This is the body of an omni wheel, 54 mm over its rollers.

- Datum: its inner face, against a flat drive gear. A flat cover closes the outer face, 7.5 mm further out; it has slots in line with this part's, as the tyres reach right through it.
- Bearings: two, 11 mm across, fill the middle from 2.5 mm below the datum to the cover.
- Rollers: 25, evenly spaced, their axes tangent to a 22 mm radius and 6.45 mm above the datum. Each has a rubber tyre 10.2 mm across on a core 2.6 mm wide. A steel pin, 2 x 5 mm, turns with the core and needs plain support on both sides.
- Three M2.5 screws pass from cover to gear on a 10.8 mm radius.
- Drive torque 0.44 N m at peak; wheel load 12 N. Runs dry, with carpet fluff about.
- Yearly need: 64.

The pins turn dry in this part, so it is acetal, which slides well on steel. At 64 a year it is milled from plate, all from the outer face.

Each roller gets a slot 2.8 mm wide, 0.1 mm clear of the core on either side, so the slot walls carry the drive thrust. The slots start at a 16.4 mm radius and leave a 0.8 mm floor, which keeps the tyre about 0.5 mm clear at root and floor. At the pins, ribs of 2.7 mm remain.

One groove, 2.1 mm wide and deep, holds all the pins flush under the cover. It is a 25-sided polygon and not a circle, so each pin lies in a straight length.

The bearing bore is 10.95 mm for a light press, with a lead-in. The rim is 51 mm across, so the tyres stand out by about 1.5 mm. Three curved windows between the screws save weight.

The model, in CadQuery:

```python
"""Wheel hub."""

import math
import cadquery as cq


def sin(degrees):
    return math.sin(math.radians(degrees))


def cos(degrees):
    return math.cos(math.radians(degrees))


def polar(radius, degrees):
    return radius * cos(degrees), radius * sin(degrees)


CLEAR = {2: 2.2, 2.5: 2.7, 3: 3.4}  # clearance holes by thread
LEAD_IN = 0.3
SEAT_PRESS = 0.05  # of a bearing in acetal
WHEEL_R = 27
HUB_W = 7.5
RIM_D = 51
ROLLERS = 25
ROLLER_D = 10
ROLLER_CIRCLE = WHEEL_R - ROLLER_D / 2
PIN_D = 2
PIN_PLAY = 0.1
SLOT_W, SLOT_ROOT, SLOT_FLOOR = 2.8, 16.4, 0.8  # the stretched tyre runs 0.5 clear of root and floor
BOLT_CIRCLE, WINDOW_W, WINDOW_ARC = 10.8, 4.6, 44
WHEEL_BEARING = (5, 11, 5)  # 685: bore, outside, width
HUB_SEAT = WHEEL_BEARING[1] - SEAT_PRESS

WHEEL_BOLTS = [polar(BOLT_CIRCLE, 180 + 120 * k) for k in range(3)]


def roller_slots():
    return (
        cq.Workplane("XY", origin=(0, 0, SLOT_FLOOR))
        .polarArray(SLOT_ROOT + ROLLER_D, 0, 360, ROLLERS)
        .slot2D(2 * ROLLER_D, SLOT_W)
        .extrude(HUB_W)
    )


def wheel_window():
    inner, outer = BOLT_CIRCLE - WINDOW_W / 2, BOLT_CIRCLE + WINDOW_W / 2
    half = WINDOW_ARC / 2
    return (
        cq.Workplane("XY")
        .moveTo(*polar(inner, -half))
        .threePointArc((inner, 0), polar(inner, half))
        .tangentArcPoint(polar(outer, half), relative=False)
        .threePointArc((outer, 0), polar(outer, -half))
        .tangentArcPoint(polar(inner, -half), relative=False)
        .close()
        .extrude(HUB_W)
    )


def roller_polygon(flat_radius):
    """Corners of a polygon with the middle of a side at each roller."""
    corner_radius = flat_radius / cos(180 / ROLLERS)
    return [polar(corner_radius, (2 * k + 1) * 180 / ROLLERS) for k in range(ROLLERS)]


hub = (
    cq.Workplane("XY")
    .circle(RIM_D / 2)
    .circle(HUB_SEAT / 2)
    .extrude(HUB_W)
    .faces(">Z")
    .edges(cq.selectors.RadiusNthSelector(0))
    .chamfer(LEAD_IN)
)
hub = hub.cut(cq.Workplane("XY").pushPoints(WHEEL_BOLTS).circle(CLEAR[2.5] / 2).extrude(HUB_W))
for k in range(3):
    hub = hub.cut(wheel_window().rotate((0, 0, 0), (0, 0, 1), 120 * k))

# a groove with one straight length for each pin to turn in
groove = (PIN_D + PIN_PLAY) / 2
pin_groove = (
    cq.Workplane("XY", origin=(0, 0, HUB_W))
    .polyline(roller_polygon(ROLLER_CIRCLE + groove))
    .close()
    .polyline(roller_polygon(ROLLER_CIRCLE - groove))
    .close()
    .extrude(-2 * groove)
)
hub = hub.cut(pin_groove).cut(roller_slots())

result = hub
```
